One person pumps a garage press by arm, with no more than 400 N at the middle of the grip, and this is the lever they hold; 3,000 a year. It slides 50 mm deep into a socket of 22.9 mm bore, whose axis passes 22 mm above the pump's pivot, measured square to the lever, and stops 4 mm ahead of that pivot, which is 1,257 mm above the floor; the plunger, 24 mm from that pivot, needs 6.25 kN at full load, and the raised lever points 30 degrees up below shelving at 1.75 m. The far end takes a rubber grip about 21 mm in bore that covers its last 89 mm, and, pulled out, the lever must also turn the jack's release screw, which has an 11.9 mm stem with a 4 x 20 mm cross pin 6 mm from its end.

A 22 x 3 mm tube serves as lever and as release key. It is sawn to length, slotted with a disc cutter and painted.

At 536 mm long, the middle of the grip lies 497 mm from the pivot. Full load then takes 6,250 × 24 / 497 = 302 N before friction, which leaves about 100 N of the limit for friction. Raised, the tip stands about 1.56 m above the floor, clear of the shelving.

The tube is most stressed where it leaves the socket. With 400 N at mid-grip, 443 mm away, it bears 400 × 443 / 753 mm³ = 235 MPa. That is the whole yield of S235, so it is S355.

The 22 mm outside slides easily in the socket and stretches the grip enough to hold it. The 16 mm bore passes over the release screw's stem, and a slot across the socket end, 4.5 mm wide and 8 deep, drops over the cross pin. The owner needs no separate key.

The part in build123d (millimetres):

```python
"""Handle. Its slotted socket end lies on z = 0, 4 mm ahead of the pump's pivot; the grip's end points up."""

from build123d import *

HANDLE_D, HANDLE_WALL, HANDLE_L = 22, 3, 536
HANDLE_SLOT_W, HANDLE_SLOT_L = 4.5, 8  # takes the cross pin of the release screw


def ring(bore, outside, length):
    """A plain ring or tube on z = 0."""
    with BuildPart() as tube:
        with BuildSketch():
            Circle(outside / 2)
            Circle(bore / 2, mode=Mode.SUBTRACT)
        extrude(amount=length)
    return tube.part


with BuildPart() as handle:
    add(ring(HANDLE_D - 2 * HANDLE_WALL, HANDLE_D, HANDLE_L))
    with BuildSketch(Plane.XZ):
        Rectangle(HANDLE_SLOT_W, 2 * HANDLE_SLOT_L)
    extrude(amount=HANDLE_D, both=True, mode=Mode.SUBTRACT)

result = handle.part
```
